A drone's hollow arm is open on its underside. Close it, so that the leads stay in and the arm resists twisting as a box.

Measure u from the hinge axis along the arm and z up from the arm's lower face. The arm's half width is 8.85 at u 0 and shrinks by 0.045 per mm; its walls are 1.2 thick. Two bosses for 1.7 x 5 thread-forming screws end at z 2.3, at u 7.8 and 29.5. At u 10.5 and 27 each wall carries a wedge, 1.4 wide and 1.1 deep, narrowing downwards from z 1.2 to z 0.

Keep off the hinge eye (radius 3.7) and a lamp cup of radius 11 centred at u 47. Leave the leads a way out beside the eye. Near the hinge the body's floor passes 0.5 below the arm. The foot brings 15 N at u 53 on landing. We build 200,000 of these a year.

Twist passes from wall to wall only if the plate cannot slide between them. Its edges stand 0.2 mm off the walls, so they alone would not lock. Four notches fit the arm's wedges, and because the wedges taper, the screws can draw the plate on to them until the play is gone. For that the plate needs room to rise: a notch only 0.05 mm too wide takes another 0.14 mm of lift, and cups that met the bosses just as the notches meet the wedges would allow none. So the cups end 0.2 mm short of the bosses.

The plate is 1.2 mm of moulded PC-ABS. Round each screw a cup rises to z 2.1, with the screw's seat at z 1.1, which leaves 1 mm of plastic under the head. The head then stands about 0.3 mm below the arm, still 0.2 mm clear of the body's floor.

At the hinge the plate starts at u 4.7, 1 mm from the eye, and is only 5.6 mm wide there. It widens to the walls by u 8.3, which leaves the corner open for the leads. The far end is cut to an arc 0.15 mm clear of the lamp cup.

CAD program (CadQuery, mm):

```python
"""Arm cover. x is the brief's u; the arm's lower face, the brief's z 0, lies at z 26.5 here.
Its screws draw it on to four wedges, so that it closes the arm's box. The motor's end of the arm then bobs at 95 Hz, under the rotor's 137 in hover;
its sway about the hinge, at 165 Hz, is passed in a climb, and friction in the catch that holds the arm open damps it."""

import math
import cadquery as cq

WALL = 1.2
RIB = 1.0
SKIN_DRAFT = 3.0  # on the outsides of the screw cups
CLEAR_D = 1.9
WELL_D = 3.6
ARM_LENGTH = 47
STUB_FLOOR_Z = 26
SHIM_T = 0.5
ARM_HALF, ARM_TAPER = 8.85, 2.6  # half width at the pivot, and the edges' angle
ARM_Z = STUB_FLOOR_Z + SHIM_T
ARM_SCREW_US, ARM_SEAT_Z, ARM_COVER_U = (7.8, 29.5), 27.6, 4.7
CUP_GAP = 0.2  # between the screw cups and the arm's bosses, so that the screws can draw the notches tight on the wedges
KEY_US, KEY_SIZE, KEY_TAPER = (10.5, 27), (1.4, 1.1), 10  # wedges that tie the cover to the walls
POD_R = 11
LENS_GAP = 0.15


def lean(height, angle):
    return abs(height) * math.tan(math.radians(angle))


def arm_half(u):
    return ARM_HALF - lean(u, ARM_TAPER)


def key_tips(deeper=0.0):
    """The wedges, narrowing from the cover's upper face to its lower one."""
    outer, inner = WALL / 2, WALL + KEY_SIZE[1] + deeper
    centres = [(u, side * (arm_half(u) - (outer + inner) / 2)) for u in KEY_US for side in (1, -1)]
    return (
        cq.Workplane(cq.Plane((0, 0, ARM_Z + WALL), (1, 0, 0), (0, 0, -1)))
        .pushPoints(centres)
        .rect(KEY_SIZE[0], inner - outer)
        .extrude(WALL, taper=KEY_TAPER)
    )


half, end = lambda u: arm_half(u) - WALL - 0.2, ARM_LENGTH - 8
edge = [(ARM_COVER_U, WELL_D / 2 + RIB), (ARM_COVER_U + 3.6, half(ARM_COVER_U + 3.6)), (end, half(end))]
screws = [(u, 0) for u in ARM_SCREW_US]
cup_height = ARM_SEAT_Z - CUP_GAP - ARM_Z

pod = cq.Workplane("XY", origin=(ARM_LENGTH, 0, ARM_Z)).circle(POD_R + LENS_GAP).extrude(WALL)
cups = (
    cq.Workplane("XY", origin=(0, 0, ARM_Z + WALL))
    .pushPoints(screws)
    .circle(WELL_D / 2 + RIB + lean(cup_height, SKIN_DRAFT))
    .extrude(cup_height, taper=SKIN_DRAFT)
)
cover = (
    cq.Workplane("XY", origin=(0, 0, ARM_Z))
    .polyline([(u, -v) for u, v in edge] + edge[::-1])
    .close()
    .extrude(WALL)
    .cut(pod)
    .cut(key_tips(0.2))
    .union(cups)
    .faces("<Z")
    .workplane(origin=(0, 0, ARM_Z))
    .pushPoints(screws)
    .cboreHole(CLEAR_D, WELL_D, ARM_SEAT_Z - ARM_Z)
)

result = cover
```
